We need an adjusting screw that sets the pull of a track arm's tension spring, 2,000 a year. The spring hooks into its front end; the rear end passes through a fixed sleeve and is drawn back by a nut.

Measure from the sleeve's front face. The sleeve is 64 mm long with a 22 mm bore. Behind it sit a square M20 nut, 16 mm high, and a 10 mm lock nut. The hook's centre must be adjustable from 139.5 mm in front of the face, where the spring hangs slack, to 44.5 mm at full preload. The hook is 12 mm wire and pulls up to 4.1 kN. It rocks slightly in use. Mud and slush reach the thread, which must still turn after a winter.

A welded eye would be one more joint in the pull, so I flatten the rod's own end. The 20 mm rod becomes a tongue 8 mm thick and 39 wide, with the same area as before. Its hole is 15 mm for the 12 mm hook, countersunk on both sides so that its edges do not cut the wire. Beside the hole and its countersinks 189 mm² remains, only 22 MPa at 4.1 kN.

The two ends of the adjustment set the length. At full preload the tongue and its taper must stay in front of the sleeve: the round rod starts 42 mm behind the hook, and 44.5 is available. With the spring slack, the rod must still pass through both nuts, 229.5 mm behind the hook. It reaches 247, so the screw is 265 mm long.

It is bolt steel 23MnB4, hardened to class 8.8 and zinc plated so that the thread keeps turning.

The part in FreeCAD (millimetres):

```python
"""Spring screw.

z runs to the rear from the tongue's front end, not from the sleeve's face; the hook's hole is at z = 18.
"""

import FreeCAD as App
import Part
from FreeCAD import Vector

SCREW_D = 20
SCREW_L = 265
SCREW_FLAT = 36
SCREW_EYE = 18
HOOK_HOLE = 15
HOOK_CHAMFER = 1.5

x = 0.4 * SCREW_D / 2
y = 1.96 * SCREW_D / 2

flat = Part.makeBox(2 * x, 2 * y, SCREW_FLAT, Vector(-x, -y, 0))
flat = flat.cut(
    Part.makeCylinder(HOOK_HOLE / 2, 2 * x, Vector(-x, 0, SCREW_EYE), Vector(1, 0, 0))
)
rims = [e for e in flat.Edges if isinstance(e.Curve, Part.Circle)]
flat = flat.makeChamfer(HOOK_CHAMFER, rims)

neck_end = Vector(0, 0, SCREW_FLAT + 1.2 * SCREW_D)
rectangle = Part.makePolygon(
    [
        Vector(-x, -y, SCREW_FLAT),
        Vector(x, -y, SCREW_FLAT),
        Vector(x, y, SCREW_FLAT),
        Vector(-x, y, SCREW_FLAT),
        Vector(-x, -y, SCREW_FLAT),
    ]
)
circle = Part.Wire([Part.makeCircle(SCREW_D / 2, neck_end, Vector(0, 0, 1))])
neck = Part.makeLoft([rectangle, circle], True)

shank = Part.makeCylinder(SCREW_D / 2, SCREW_L - SCREW_FLAT - 1.2 * SCREW_D, neck_end)

result = flat.fuse(neck).fuse(shank)
Part.show(result)
```
